- Job: a fixed guard that stops a soft rubber air bag from touching the turning drive coupling inside an oil reservoir.
- Datum: x = 0 on the floor of a 22 mm recess in the reservoir's rear plate; x runs forward along the shaft.
- Plate: an 18 mm hole leads forward from the recess. A pressed-in shaft seal, 22 mm outside, ends 1 mm behind the floor.
- Coupling: 15 mm in diameter, from x = 6 to 42, at 12,000 rpm. Its surface runs at π x 0.015 x 200 = 9.4 m/s.
- Counterweight: a wider turning face at x = 42.
- Perforated wall: from x = 39.5 to 41, with an 18.8 mm hole round the shaft.
- Bag: lies round the guard from 9.6 mm radius outward and only leans on it.
- The seal's lip needs oil from the front.
- Mineral oil to 70 °C. Quantity: 3,000 a year.

Between the coupling's 7.5 mm radius and the bag at 9.6 mm there is room for a thin tube only. I turn it from 6061-T6 with a 16 mm bore, which leaves 0.5 mm round the coupling, and 17.92 mm outside, which slides into the plate's hole. The wall is just under 1 mm; a leaning rubber bag asks no more.

A flange, 1 mm thick and 21.6 mm across, fills the gap between the recess's floor and the shaft seal. The seal clamps it, so the guard needs no screws or thread.

The tube reaches forward to x = 41, level with the front of the perforated wall. It passes right through that wall's hole with 0.4 mm of play, so no fold of the bag finds a way to the shaft. The last 1 mm before the counterweight stays open, and oil reaches the seal's lip through it. The front edge is chamfered to enter the wall's hole.

The model, in CadQuery:

```python
"""Shaft guard. Keeps the bladder off the running shaft; the shaft seal clamps its flange in the plate. Origin on the flange's back, at the brief's x = -1; z runs forward along the shaft"""

import cadquery as cq

SHAFT_GUARD_D, SHAFT_GUARD_BORE, SHAFT_GUARD_L, SHAFT_GUARD_FLANGE, SHAFT_SEAL_D = 18, 16, 42, 1, 22

r, bore, rim = SHAFT_GUARD_D / 2 - 0.04, SHAFT_GUARD_BORE / 2, SHAFT_SEAL_D / 2 - 0.2
guard = (
    cq.Workplane("XZ")
    .polyline([(bore, 0), (rim, 0), (rim, SHAFT_GUARD_FLANGE), (r, SHAFT_GUARD_FLANGE), (r, SHAFT_GUARD_L - 1), (r - 0.4, SHAFT_GUARD_L),
               (bore, SHAFT_GUARD_L)])
    .close()
    .revolve(360, (0, 0, 0), (0, 1, 0))
)

result = guard
```
